Close the front of a wall-mounted 120/240 V transfer switch. All sizes are in mm.

The box is 197 wide and 272 high, and its rim stands 128.5 from the wall. Each side is 1 thick. It has slots 15 high and 5.5 deep, 66 above and below mid-height, and an M4 thread midway between them. All of these are centred 118.5 from the wall.

The closed unit may be 230 wide and 145 deep. Its wall screws, 143 above and below mid-height, must stay in reach. Live metal reaches 107.5 from the wall. Any metal in the enclosure must be earthed and stay 12.7 away from it.

IP20 allows no opening of 12.5 or more. The installer removes the lid with one screwdriver and should have no loose screw to drop. It carries a 150 x 84 label on each face and may weigh 0.7 kg.

Dry cabinet, 40 °C, 2 g shocks. We have no paint line. 20,000 a year.

The lid has to come off with one screw and need no paint. Galvanised steel does this, and the screw also earths it. It is blanked and lanced in a die, then folded on a brake.

- **Sheet 1 thick:** about 0.069 m² x 7.85 kg/m² = 0.54 kg. At 1.5 it would weigh 0.81 kg, over the limit.
- **Tray 200 x 275 x 16:** it clears the box by 0.5 on each side. Shut at 130 from the wall, its inner face is 21.5 from live metal.
- **Two lanced bridges on one side:** 14 x 4, they enter the box's slots. They stand 2.5 inward, so they still pass through the 1 mm wall when the lid shifts by its full 0.5.
- **A notch on the other side:** 4.5 wide and open at the rim, it slips under the head of the loosened screw, which stays in the box.
- **Open corners:** the flanges stop short of each other, so they fold freely and need no weld. The gap is about 2, well inside IP20.

The part in CadQuery (millimetres):

```python
"""Lid. z = 0 is its outer face, 130 from the wall when shut, and z runs toward the wall; y = 0 is mid-height."""

import math

import cadquery as cq

SHEET = 1  # also the inside radius of every bend
BEND = 2 * SHEET
LID_W, LID_H, LID_D, SHUT_D = 200, 275, 16, 130
CATCH = (14, 4)
CATCH_H = 2.5
CATCH_Y = 66
CATCH_Z = 118.5
LID_NOTCH = 4.5


def flange(plane, at, length, height):
    """Folds the sheet up at the edge whose middle, on the outer face, is at."""
    c = math.sqrt(0.5)
    return (
        cq.Workplane(plane, origin=at)
        .moveTo(0, 0)
        .threePointArc((BEND * c, BEND - BEND * c), (BEND, BEND))
        .lineTo(BEND, height)
        .lineTo(SHEET, height)
        .lineTo(SHEET, BEND)
        .threePointArc((SHEET * c, BEND - SHEET * c), (0, SHEET))
        .close()
        .extrude(length / 2, both=True)
    )


side, level, half = LID_W / 2, SHUT_D - CATCH_Z, CATCH[0] / 2
flat_w, flat_h = LID_W - 2 * BEND, LID_H - 2 * BEND

lid = (
    cq.Workplane("XY")
    .rect(flat_w, flat_h)
    .extrude(SHEET)
    .faces(">Z")
    .workplane()
    .rect(flat_w, flat_h, forConstruction=True)
    .vertices()
    .rect(SHEET, SHEET)
    .cutBlind(-SHEET)
)

side_flange = flange("XZ", (flat_w / 2, 0, 0), flat_h - SHEET, LID_D)
end_flange = flange("YZ", (0, flat_h / 2, 0), flat_w - SHEET, LID_D)
lid = (
    lid.union(side_flange)
    .union(side_flange.mirror("YZ"))
    .union(end_flange)
    .union(end_flange.mirror("XZ"))
)

slots = (
    cq.Workplane("YZ", origin=(side, 0, level))
    .pushPoints([(-CATCH_Y, 0), (CATCH_Y, 0)])
    .rect(*CATCH)
    .extrude(-SHEET)
)
lid = lid.cut(slots)

# bridges that hook into the box
arch = [(0, -half), (-CATCH_H, CATCH_H - half), (-CATCH_H, half - CATCH_H), (0, half)]
inner = [(x - SHEET, y * (1 + 0.4 * SHEET / abs(y))) for x, y in arch[::-1]]
for y in (-CATCH_Y, CATCH_Y):
    bridge = (
        cq.Workplane("XY", origin=(side, y, level))
        .polyline(arch + inner)
        .close()
        .extrude(CATCH[1] / 2, both=True)
    )
    lid = lid.union(bridge)

# notch for the lid screw
notch = (
    cq.Workplane("YZ", origin=(-side, 0, LID_D))
    .slot2D(2 * (LID_D - level) + LID_NOTCH, LID_NOTCH, 90)
    .extrude(SHEET)
)
lid = lid.cut(notch)

result = lid
```
